On a fixture table, a slotted bar slides to set an adjustable stop, and one screw locks it. We need the piece between screw head and bar, 12,000 a year.

Datum: the screw's axis and the bar's top face. The aluminium bar is 25 wide and 11.5 high, lies on the table and has a 16 wide slot along its middle. The screw is an M10 x 30 with a 16 mm head, pulling 10 kN. Its mating thread runs from 12 to 23.5 below the bar's top and should be fully used.

The piece must keep the bar in line with the screw while it slides. A round stop, 25 across, stands on the bar and moves with it. It must be able to come within 32 of the screw's axis.

The screw head is no wider than the slot, so this piece has to bridge it. It is 4.5 thick over the bar, which still lets the screw pass right through its thread. Each half of the head pushes 5 kN about 3.7 inside the slot's edge: 18.6 N m over 48 mm³ at the hole, or about 390 MPa. That calls for hardened steel.

Two flanges reach 6.5 down the bar's sides and guide it with 0.5 of play, staying 5 above the table. A flat front, 20 from the screw, would stop the 25 mm stop at 32.5. A V notch 6 deep lets it in to 29.6.

Sintering presses the notch, the 10.5 hole and both levels in one stroke, all along one direction, so nothing needs machining. Outer corners are R1 and the notch's root R2.5.

The model, in build123d:

```python
"""Saddle. Guides the bar and bridges its slot under the screw; the notch cradles the stop."""

from build123d import *

EDGE = 0.5
BAR_W = 25
SADDLE_W, SADDLE_T, SADDLE_H, SADDLE_R, SADDLE_GAP = 30, 4.5, 11, 1, BAR_W + 0.5
SADDLE_BACK, SADDLE_FRONT, SADDLE_HOLE = 10, 20, 10.5
NOTCH_W, NOTCH_DEPTH, NOTCH_R = 16, 6, 2.5


def rounded(corners):
    """A polygon from (x, y, corner radius)."""
    with BuildSketch() as polygon:
        Polygon(*[corner[:2] for corner in corners], align=None)
        for x, y, radius in corners:
            if radius:
                fillet(polygon.vertices().sort_by_distance((x, y, 0))[0], radius)
    return polygon.sketch


def saddle_outline():
    side = [(SADDLE_FRONT, NOTCH_W / 2, SADDLE_R), (SADDLE_FRONT, SADDLE_W / 2, SADDLE_R), (-SADDLE_BACK, SADDLE_W / 2, SADDLE_R)]
    return rounded([(SADDLE_FRONT - NOTCH_DEPTH, 0, NOTCH_R), *side, *[(x, -y, r) for x, y, r in side[::-1]]])


with BuildPart() as saddle:
    with BuildSketch(Plane.XY.offset(SADDLE_T)):
        add(saddle_outline())
        Circle(SADDLE_HOLE / 2, mode=Mode.SUBTRACT)
    extrude(amount=-SADDLE_H)
    with BuildSketch(Plane.YZ):
        RectangleRounded(SADDLE_GAP, SADDLE_H, EDGE, align=(Align.CENTER, Align.MAX))
    extrude(amount=SADDLE_FRONT, both=True, mode=Mode.SUBTRACT)

result = saddle.part
```
